This pinion sits on a servo motor's shaft and drives the first gear stage of a robot's swing axis, in grease, at up to 3,070 rpm and 85 N m peak. It meshes with a 100-tooth spur gear of module 2.5, 160 mm away, whose teeth lie 56 to 82 mm below the motor's flange; the shaft is 35 mm with a 10 mm key, has its shoulder 7 mm and its end 79 mm below that flange, and an M8 screw in its end bears on a washer 46 mm across. Motor and pinion go in together through a 100 mm hole, and 300 are needed a year.

A 160 mm centre distance at module 2.5 leaves 128 teeth in all, so the pinion has 28. Its tip circle is 75 mm and passes the hole.

The teeth are 28 mm wide, 1 mm more than the wheel's at each end, so small errors in height cost no contact. A 52 mm hub reaches up to the shaft's shoulder. At the other end the washer sits in a recess 3.5 mm deep. That leaves 72.5 mm of bore on 72 mm of shaft, so the screw clamps the pinion and not the shaft's end.

At 85 N m the tooth force is 85 / 0.035 = 2,430 N, which presses the flanks with about 620 MPa. 42CrMo4 tempered to 32 HRC bears some 750. So the blank is turned from tempered bar, broached and ground in its bore, and the teeth are hobbed last, true to that bore. No hardening follows to warp them.

The model, in CadQuery:

```python
"""J1 pinion. z = 0 is its toothed end, 83 mm below the motor's flange, and z points up to the motor."""

import math
import cadquery as cq

# motor
SHAFT, REACH, KEY, KEY_OUT = 35, 79, 10, 3

# gear
MODULE, PINION, WIDTH = 2.5, 28, 26
PINION_HUB, PINION_LENGTH, WASHER = 52, 76, 46
BACKLASH = 0.1  # off each tooth
SHAFT_STEP = 7
SIZE = 0.5  # chamfer of the square outer corners

pitch, pressure = MODULE * PINION / 2, math.radians(20)
base, root, tip = pitch * math.cos(pressure), pitch - 1.25 * MODULE, pitch + MODULE


def polar(radius, angle):
    return radius * math.cos(math.radians(angle)), radius * math.sin(math.radians(angle))


def half_angle(r):
    roll = math.acos(min(base / r, 1))
    return math.degrees((math.pi * MODULE - 2 * BACKLASH) / (4 * pitch) + math.tan(pressure) - pressure - math.tan(roll) + roll)


def gear_outline(plane):
    """The outline of a gear with one tooth on +x."""
    radii = [root + (tip - root) * k / 6 for k in range(7)]
    outline = plane.moveTo(*polar(root, -half_angle(root)))
    for middle in (360 * k / PINION for k in range(PINION)):
        rising, falling = ([polar(r, middle + side * half_angle(r)) for r in radii] for side in (-1, 1))
        outline = (
            outline
            .spline(rising[1:], includeCurrent=True)
            .threePointArc(polar(tip, middle), falling[-1])
            .spline(falling[-2::-1], includeCurrent=True)
            .threePointArc(polar(root, middle + 180 / PINION), polar(root, middle + 360 / PINION - half_angle(root)))
        )
    return outline.close()


# A screw and washer draw its hub against the shoulder of the motor's shaft.
face = WIDTH + 2
seat = PINION_LENGTH + SHAFT_STEP - REACH - 0.5  # the height of the washer's seat
recess, hub, bore = (WASHER + 0.5) / 2, PINION_HUB / 2, SHAFT / 2

blank = (
    cq.Workplane("XZ")
    .polyline([
        (recess, SIZE), (recess + SIZE, 0),
        (tip - SIZE, 0), (tip, SIZE),
        (tip, face - SIZE), (tip - SIZE, face),
        (hub, face),
        (hub, PINION_LENGTH - SIZE), (hub - SIZE, PINION_LENGTH),
        (bore + SIZE, PINION_LENGTH), (bore, PINION_LENGTH - SIZE),
        (bore, seat + SIZE), (bore + SIZE, seat),
        (recess, seat),
    ])
    .close()
    .revolve(360, (0, 0), (0, 1))
)

teeth = gear_outline(cq.Workplane("XY", origin=(0, 0, -1))).extrude(PINION_LENGTH + 2)

# keyway to DIN 6885
keyway_depth = SHAFT / 2 + KEY_OUT + 0.3
keyway = cq.Workplane("XY").box(keyway_depth, KEY, 200, centered=(False, True, True))

result = blank.intersect(teeth).cut(keyway)
```
